Two substation modules are bolted together on site, wall to wall. The walls are 2 mm sheet steel, 1926 mm high, and stand 6 mm apart so that sponge strips at the front and rear edges can seal the joint. Something has to fill that gap where the bolts pass.

There are two bolt lines, 580 and 2920 mm from the front. On each line both walls have 13.5 mm holes for M12 bolts, 150 and 1776 mm above the foot. At least 400 mm to either side of a line is free.

The part takes the bolts' full clamping force without letting the walls bend together. It must also carry earth current from one housing to the other, as the two have to stay at one potential. Rain and frost down to -45 °C can reach the joint.

Please plan for 120 a year.

Without a solid filler, the M12 bolts would draw two 2 mm walls together across 6 mm of air, dishing the sheets and losing their clamping force. A flat bar 50 x 6 mm in S235 has the right thickness as rolled, so it is only sawn to length and drilled.

It runs the full 1926 mm of the wall. One bar then serves both bolts of a line, and it also keeps the sheets apart between them. The two 13.5 mm holes lie 150 and 1776 mm from the foot, like those in the walls. At 50 mm the bar leaves 18 mm of metal on each side of a hole, so the clamping force spreads well beyond the 18 mm bolt head.

The bar is welded to one module before coating. Round the holes it and the other module's wall are masked and stay bare, so that the bolts press metal on metal and bond the two housings. Left as they are, these bare faces would rust in the rain and the bond would be lost. So just before the modules are bolted together, they are cleaned bright and covered all over with acid-free contact grease. A note at the head of the model calls for this.

The model, in OpenSCAD:

```openscad
// Joint spacer. Flat bar between the modules, through which their bolts clamp
// Bare round the holes, as is the other module's wall: clean both bright and
// cover them with acid-free contact grease just before bolting

$fn = 96;

JOINT_GAP = 6;
BASE_H = 100;
FLOOR_T = 4;
FLOOR_Z = BASE_H + FLOOR_T;
WALL_TOP = 2030;
WALL_H = WALL_TOP - FLOOR_Z;
JOINT_BOLT_EDGE = 150;
SPACER_W = 50;
CLEAR_M12 = 13.5;

JOINT_BOLTS = [JOINT_BOLT_EDGE, WALL_H - JOINT_BOLT_EDGE];

difference() {
    translate([-SPACER_W / 2, -JOINT_GAP / 2, 0])
        cube([SPACER_W, JOINT_GAP, WALL_H]);

    for (z = JOINT_BOLTS)
        translate([0, 0, z])
            rotate([90, 0, 0])
                cylinder(d = CLEAR_M12, h = 2 * JOINT_GAP, center = true);
}
```
